- Half of the gold armour on a toy robot's right knee, on the side toward the other leg.
- Datum: the guard's middle plane, and the lower end of the flat seat on the shin. Heights run up from there, distances forward from the seat.
- Shin, in ABS: the seat is 17 mm high and falls back 0.7° from the middle plane to the side. A slot in it at heights 5.45 to 11.55 is 3 mm deep and 2.25 mm wide on this side.
- Thigh: above the seat its front leans forward, from 4.8 mm behind the seat at height 21.5 to 0.4 behind at 29.5.
- Outer half: a 4.4 mm boss reaches 4.6 mm into this half, 3.2 forward at height 21.3, for a 2.3 mm screw with a head 4.4 x 1.9. Its two armour rolls, 5.4 across, lie 7.6 forward at height 16.1 and 6.6 forward at 8.5.
- A child may pull on the guard with 69 N.
- Make 200,000 a year.

Gold on a coloured leg is cheapest as a separate piece, sprayed before it is fitted. ABS takes the paint and can be cemented to the ABS shin; the cemented back is masked.

The back is flat and closed. At the joint it is 0.05 mm off the seat for the cement, but its own draft of 0.6° and the seat's 0.7° open that to 0.2 mm at the side, so it needs a bodied cement that fills the gap, not thin solvent. A tongue 6 mm high and 2.2 wide on this half enters the shin's slot, so the guard can't slide. If this half alone took 69 N on roughly 90 mm² of cement, that would be 0.8 MPa. But a child grips the guard by its discs, 12 mm above the middle of the cement: 69 x 12 = 830 N mm, on a section modulus of about 300 mm³, adds 2.8 MPa at the upper edge and makes 3.6 MPa there. The outer half is cemented too and halves that, which sound cemented ABS bears. Above the seat the back steps rearward and follows the leaning thigh.

A side disc, 7.4 mm across, takes the screw. The outer half's boss stands free in this half's hollow and meets the side wall with its end, so the screw and the shin's slot line the halves up. The head sits in a recess 2.6 mm deep, on 1.2 mm of plastic. The rolls continue across the joint as round ribs and are cored, 6.1 mm deep in the upper roll and 5.7 in the lower, so their ends are 1.3 mm thick like the front wall. Cores only 4.4 mm deep would leave 3 mm on the upper roll and 2.6 on the lower, and the ends would sink. The hollow follows the side at 1.3 mm, up to 5.5 deep; if it stopped 4.6 mm in, where the boss ends, the side wall next to the rolls would be up to 6.8 - 4.6 = 2.2 mm thick. Only a pad behind the disc, and as wide, stays at 4.6 mm: it meets the boss's end and carries the screw's head.

Tongue, disc, rolls and recess all point sideways, so the half draws straight from the mould.

The model, in FreeCAD:

```python
"""Right knee guard inner.

x runs from the guard's middle plane toward the other leg, y rearward and z up from the floor; the lower end of the shin's seat is at y -18.6, z 41.5.
"""

import math
import FreeCAD as App
import Part
from FreeCAD import Vector

WALL = 1.3
DRAFT = 1.0
CORE_DRAFT = 0.7
BOND = 0.04  # cement line under the trim
CLEAR_D, BOSS_D, WELL_D = 2.5, 4.4, 4.9
KNEE_TOP = 58.5
GUARD_SEAT = (-18.6, 41.5)
GUARD_TONGUE, GUARD_BOSS = (47, 53, 2.2), 4.6  # z, z and half width; how far the screw boss reaches
GUARD = [(41.8, -23, -13, -5, 5, 3.4), (47, -25.6, -12, -6.2, 6.2, 3.4), (56, -27, -12, -6.8, 6.8, 3.2), (63, -27.6, -12, -6.4, 6.4, 3.2), (66, -26.6, -12, -6, 6, 3.2),
         (67.6, -23.6, -13, -5.2, 5.2, 3)]
GUARD_BACK = [(-14.1, 64), (-15.7, 67), (-19, 71.2)]  # against the thigh
GUARD_DISC, GUARD_DISC_D, GUARD_DISC_HALF = (-21.8, 62.8), 7.4, 8.4
GUARD_ROLLS, GUARD_ROLL_D = [(-26.2, 57.6), (-25.2, 50)], 5.4  # on the right knee
GUARD_STEPS, GUARD_STEP_HALF = [(-26.8, 65), (-25.8, 66.4), (-24.2, 67.2)], 5


def oblong(u0, u1, v0, v1):
    return [(u0, v0), (u1, v0), (u1, v1), (u0, v1)]


def outline(points, x, grow=0.0):
    """The closed wire through the counterclockwise points (y, z) at depth x, offset outward by grow."""
    corners = [Vector(x, y, z) for y, z in points]
    normals = [(b - a).cross(Vector(1, 0, 0)).normalize() for a, b in zip(corners, corners[1:] + corners[:1])]
    moved = [c + (m + n) * (grow / (1 + m.dot(n))) for c, m, n in zip(corners, normals[-1:] + normals[:-1], normals)]
    return Part.makePolygon(moved + moved[:1])


def slab(points, x0, x1, draft=DRAFT, grow=0.0):
    """The outline raised from x0 to x1. It narrows by the draft."""
    lean = math.tan(math.radians(draft)) * (x1 - x0)
    return Part.makeLoft([outline(points, x0, grow), outline(points, x1, grow - lean)], True, True)


def peg(centre, d, x0, x1, draft=CORE_DRAFT, edge=0.0, start=270):
    """A round post, d across at x0, that narrows toward x1 and has a rounded tip. Its section is turned about x from start degrees."""
    tip = d / 2 - math.tan(math.radians(draft)) * (x1 - x0)
    low, foot, corner, high = Vector(x0, 0, 0), Vector(x0, 0, d / 2), Vector(x1, 0, tip), Vector(x1, 0, 0)
    if edge:
        turn = math.radians(90 - draft)
        come, go = (corner - foot).normalize(), Vector(0, 0, -1)
        reach = edge * math.tan(turn / 2)
        a, b = corner - come * reach, corner + go * reach
        middle = corner + (go - come).normalize() * (edge * (1 / math.cos(turn / 2) - 1))
        wire = Part.Wire(Part.makePolygon([high, low, foot, a]).Edges + [Part.Arc(a, middle, b).toShape(), Part.makeLine(b, high)])
    else:
        wire = Part.makePolygon([low, foot, corner, high, low])
    post = Part.Face(wire).revolve(Vector(0, 0, 0), Vector(1, 0, 0), 360)
    post.rotate(Vector(0, 0, 0), Vector(1, 0, 0), start)
    post.translate(Vector(0, *centre))
    return post


def spaced(rows, count):
    """Rows at even steps, on curves that pass through the given ones and never overshoot them."""
    steps = [math.hypot(b[0] - a[0], max(abs(v - u) for u, v in zip(a[1:5], b[1:5]))) for a, b in zip(rows, rows[1:])]
    rates = [[(v - u) / h for u, v in zip(a, b)] for a, b, h in zip(rows, rows[1:], steps)]
    slopes = [rates[0], *([2 * p * q / (p + q) if p * q > 0 else 0 for p, q in zip(a, b)] for a, b in zip(rates, rates[1:])), rates[-1]]
    starts, out = [0], []
    for h in steps:
        starts.append(starts[-1] + h)
    for i in range(count):
        s = starts[-1] * i / (count - 1)
        k = max(j for j in range(len(steps)) if starts[j] <= s)
        t, h = (s - starts[k]) / steps[k], steps[k]
        out.append([(1 + 2 * t) * (1 - t) ** 2 * a + t * (1 - t) ** 2 * h * p + t * t * (3 - 2 * t) * b + t * t * (t - 1) * h * q
                    for a, b, p, q in zip(rows[k], rows[k + 1], slopes[k], slopes[k + 1])])
    return out


def shrunk(rows, wall):
    """The rows of the surface that lies one wall further in."""
    fine, out = spaced(rows, 300), []
    low, high = rows[0][0], rows[-1][0]
    for row in spaced(rows, 16):
        z = low + wall + (row[0] - low) * (high - low - 2 * wall) / (high - low)
        near = [(r, math.sqrt(max(wall ** 2 - (r[0] - z) ** 2, 0))) for r in fine if abs(r[0] - z) <= wall + 0.1]
        out.append([z, *(max(r[i] + d for r, d in near) if i % 2 else min(r[i] - d for r, d in near) for i in range(1, 5)), row[5]])
    return out


def body(rows, wall=0.0):
    """One half of a smooth body through the rows, drafted from the seam along x. With a wall: the room inside it, which reaches past the seam."""
    rows = spaced(shrunk(rows, wall) if wall else rows, 18)
    base, wires = -0.4 if wall else 0.0, []
    for k, (z, u0, u1, w0, crown, fullness) in enumerate(rows):
        before, after = rows[max(k - 1, 0)], rows[min(k + 1, len(rows) - 1)]
        steep = min(math.hypot(1, max(abs(after[i] - before[i]) for i in (1, 2)) / (after[0] - before[0])), 4)
        middle = (u0 + u1) / 2
        handle = (2 ** (-1 / fullness) - 0.5) / 0.375
        rise = (crown - base) * handle
        lean = rise * math.tan(math.radians(1.5 * DRAFT)) * steep
        quarters = [[Vector(base, u, z), Vector(base + rise, u + math.copysign(lean, middle - u), z),
                     Vector(crown, middle + (u - middle) * handle, z), Vector(crown, middle, z)] for u in (u0, u1)]
        edges = []
        for poles in (quarters[0], quarters[1][::-1]):
            curve = Part.BezierCurve()
            curve.setPoles(poles)
            edges.append(curve.toShape())
        wires.append(Part.Wire([*edges, Part.makeLine(Vector(base, u1, z), Vector(base, u0, z))]))
    faces = sorted(Part.makeLoft(wires, True, False, False, 8).Faces, key=lambda f: f.CenterOfMass.x)
    shell = Part.Shell([Part.Face(faces[0].OuterWire), *faces[1:]])
    shell.sewShape()
    solid = Part.Solid(shell)
    solid.fix(1e-6, 1e-6, 1e-3)
    return solid


# The right guard has two rolls and a stepped top; a screw goes through the side discs. Drawn about its seam.
back, ledge = GUARD_SEAT[0] - BOND, KNEE_TOP + 0.3
bound = [(back, 40), (back, ledge), (GUARD_BACK[0][0], ledge), *GUARD_BACK, (-32, 73), (-32, 40)]
ends = oblong(-34, -10, GUARD[0][0] + 0.05, GUARD[-1][0] - 0.05)

outside = body(GUARD).common(slab(bound, 0, 10, 0.6).common(slab(ends, 0, 10)))
z0, z1, half = GUARD_TONGUE
outside = outside.multiFuse([
    peg(GUARD_DISC, GUARD_DISC_D, 0, GUARD_DISC_HALF, 1, 0.7),
    *(peg(at, GUARD_ROLL_D, 0, 7.4 - 0.4 * k, 1, 0.8, start=279) for k, at in enumerate(GUARD_ROLLS)),
    *(peg(at, 1.9, 0, GUARD_STEP_HALF, 1, 0.6, start=240) for at in GUARD_STEPS),
    Part.makeBox(half, 2.5, z1 - z0, Vector(0, back - 0.5, z0)),
]).removeSplitter()
outside = outside.cut(peg(GUARD_DISC, WELL_D, GUARD_DISC_HALF - 2.6, 12, -CORE_DRAFT))

inside = body(GUARD, WALL).common(slab(bound, -1, 10, 0.6, -WALL).common(slab(ends, -1, 10, grow=-WALL)))
inside = inside.multiFuse([peg(at, GUARD_ROLL_D - 2.6, -1, 7.4 - 0.4 * k - WALL) for k, at in enumerate(GUARD_ROLLS)])  # one wall short of the rolls' ends
inside = inside.cut(peg(GUARD_DISC, GUARD_DISC_D, GUARD_BOSS, GUARD_BOSS + 3, -CORE_DRAFT, start=40))  # a pad that meets the boss's end and carries the screw's head
inside = inside.fuse(peg(GUARD_DISC, BOSS_D + 0.4, -1, GUARD_BOSS))
inside = inside.fuse(Part.makeCylinder(CLEAR_D / 2, 8, Vector(0, *GUARD_DISC), Vector(1, 0, 0)))

result = outside.cut(inside).removeSplitter()
Part.show(result)
```
